A 12 V motor in a ride-on car needs a pinion on its knurled 3.17 mm shaft, which stands 13.2 mm out of the face, past a boss 4.5 mm high. It drives a nylon wheel of 54 teeth (module 0.8, 20 degrees, shift -0.45, thinned 0.1 mm) whose axis is 25.6 mm away and whose teeth lie 6 to 14 mm above the motor's face, at 5.4:1 and up to 15,000 rpm, with 0.25 N m at stall. The wheel swells in damp, the pinion must pass through a 13.15 mm hole when the motor is changed, and 200,000 a year are wanted.

A plastic pinion would creep on so thin a shaft, so this one is sintered steel, pressed to shape with its ten teeth and then sized in the bore. The teeth are 10 mm long and sit from 5.2 to 15.2 mm above the motor's face. That clears the boss by 0.7 mm and covers the wheel's whole width with some to spare at each end.

The bore is 3.16 mm, only 0.01 mm under the knurl's mean diameter. The knurl carries the torque, so the press can stay light. That matters because just 1.7 mm of steel lies between bore and root; I estimate a hoop stress just under 300 MPa, against a yield of about 380 MPa.

Flat roots with rounded corners leave 0.3 mm under the wheel's tips for swelling. Over its own tips the pinion is 10.1 mm, so it passes the hole easily.

CAD program (FreeCAD, mm):

```python
"""Motor pinion. Its end toward the motor is on z = 0, which lies 5.2 mm above the motor's face."""

import math
import FreeCAD as App
import Part
from FreeCAD import Vector

MODULE, PINION, WHEEL, SHIFT, ADDENDUM, CORNER, CLEARANCE, THINNED = 0.8, 10, 54, 0.45, 0.85, 0.3, 0.3, 0.14  # leaves room for the nylon wheel to swell
PRESSURE_ANGLE = 20
ROOT_ROUND = 0.3  # in modules
LEAD_IN = 0.4
MOTOR_PINION_L = 10
MOTOR_PINION_BORE = 3.16  # 0.01 under the knurl's mean diameter


def polar(radius, angle):
    return Vector(radius * math.cos(angle), radius * math.sin(angle), 0)


def tip_radius(pinion=False):
    return MODULE * (PINION / 2 + SHIFT + ADDENDUM if pinion else WHEEL / 2 - SHIFT + 1)


def root_radius():
    """It clears the tips of the stage's other gear."""
    return MODULE * (PINION + WHEEL) / 2 - tip_radius() - CLEARANCE


def spline(points):
    curve = Part.BSplineCurve()
    curve.interpolate(points)
    return curve.toShape()


def round_corner(before, corner, after, radius):
    """The start, middle and end of the arc that rounds a corner."""
    u, v = (before - corner).normalize(), (after - corner).normalize()
    half = u.getAngle(v) / 2
    setback = radius / math.tan(half)
    middle = corner + (u + v).normalize() * (radius / math.sin(half) - radius)
    return corner + u * setback, middle, corner + v * setback


def gear_outline():
    """Involute teeth; the roots are flat with round corners. One tooth points along +x."""
    pressure, pitch_r = math.radians(PRESSURE_ANGLE), MODULE * PINION / 2
    base_r = pitch_r * math.cos(pressure)
    tip_r, root_r = tip_radius(True), root_radius()
    foot_r = max(base_r, root_r + ROOT_ROUND * MODULE)
    thickness = MODULE * (math.pi / 2 + 2 * SHIFT * math.tan(pressure)) - THINNED
    half = thickness / (2 * pitch_r) + math.tan(pressure) - pressure
    first, last = (math.sqrt((r / base_r) ** 2 - 1) for r in (foot_r, tip_r))
    rolls = [math.sqrt(first**2 + (last**2 - first**2) * k / 6) for k in range(7)]
    flank = [(base_r * math.hypot(1, roll), half - roll + math.atan(roll)) for roll in rolls]
    step, foot = 2 * math.pi / PINION, flank[0][1]
    rising, falling = [polar(r, -a) for r, a in flank], [polar(r, a) for r, a in reversed(flank)]

    # Radial flanks down to a flat root leave room for the corners of the wheel's tips
    corner_r = root_r / math.cos(step / 2 - foot)
    corner_1, corner_2 = polar(corner_r, foot), polar(corner_r, step - foot)
    end = polar(foot_r, step - foot)
    arc_1 = round_corner(falling[-1], corner_1, corner_2, CORNER * MODULE)
    arc_2 = round_corner(corner_1, corner_2, end, CORNER * MODULE)
    tooth = [
        spline(rising),
        Part.Arc(rising[-1], Vector(tip_r, 0, 0), falling[0]).toShape(),
        spline(falling),
        Part.LineSegment(falling[-1], arc_1[0]).toShape(),
        Part.Arc(*arc_1).toShape(),
        Part.LineSegment(arc_1[2], arc_2[0]).toShape(),
        Part.Arc(*arc_2).toShape(),
        Part.LineSegment(arc_2[2], end).toShape(),
    ]
    edges = [edge.rotated(Vector(0, 0, 0), Vector(0, 0, 1), 360 * k / PINION) for k in range(PINION) for edge in tooth]
    return Part.Face(Part.Wire(edges))


def circles_at(shape, z, radius):
    """The round edges of one radius at a height."""
    return [
        edge
        for edge in shape.Edges
        if isinstance(edge.Curve, Part.Circle)
        and abs(edge.Curve.Radius - radius) < 0.06
        and abs(edge.CenterOfMass.z - z) < 0.01
    ]


def make_motor_pinion():
    pinion = gear_outline().extrude(Vector(0, 0, MOTOR_PINION_L))
    pinion = pinion.cut(Part.makeCylinder(MOTOR_PINION_BORE / 2, MOTOR_PINION_L))
    return pinion.makeChamfer(LEAD_IN, circles_at(pinion, 0, MOTOR_PINION_BORE / 2))


result = make_motor_pinion()
Part.show(result)
```
